- Purpose: hold a downward-looking mapping camera in a drone, and come out through the belly with the camera on it.
- Datum: the lens axis; x across, y along the aircraft.
- Camera: case 100 mm (x) by 74 mm (y), standing on the plate. Four M3 threads at x ±38, y ±28. The lens barrel, 58 mm across, points down through the plate.
- Two rails above the plate, centred at y ±46 and 14 mm wide, hold M3 nuts at x ±40.
- Way out: 106 mm across between two walls, 108 mm along between two lugs.
- Payload up to 1.9 kg; at 3.8 g that is 71 N down.
- The screws are reached from below.
- 150 a year, and a few spares for other cameras.

A plate that crews may want to change with the camera should be cheap and flat. I cut it from 3 mm plywood by laser, so another camera needs only another drawing.

It measures 100 x 102 mm with 4 mm corners. That leaves 3 mm on every side on the way out through the belly.

A 60 mm hole clears the lens barrel by 1 mm all round. Eight 3.4 mm holes take the M3 screws: four up into the camera, four up into the rails. All are driven from below, so the camera can be screwed on at the bench and the whole unit lifted in.

The load passes from the camera's screws to the rails over 18 mm. Half of 71 N over that distance bends about 72 mm of net width, which gives 6 MPa. The thinnest edge is the 3.3 mm of wood outside the rail screws.

CAD program (build123d, mm):

```python
"""Camera plate. Drops out through the belly with the camera on it."""

from build123d import *

PLY = 3
CAMERA_BOLTS = (76, 56)
CAMERA_PLATE = (100, 102)
RAIL_BOLTS = (80, 92)
CAMERA_SCREWS = [(sx * CAMERA_BOLTS[0] / 2, sy * CAMERA_BOLTS[1] / 2) for sx in (-1, 1) for sy in (-1, 1)]
RAIL_SCREWS = [(sx * RAIL_BOLTS[0] / 2, sy * RAIL_BOLTS[1] / 2) for sy in (-1, 1) for sx in (-1, 1)]

with BuildPart() as plate:
    with BuildSketch():
        RectangleRounded(*CAMERA_PLATE, 4)
        Circle(30, mode=Mode.SUBTRACT)
        with Locations(*CAMERA_SCREWS, *RAIL_SCREWS):
            Circle(1.7, mode=Mode.SUBTRACT)
    extrude(amount=PLY)

result = plate.part
```
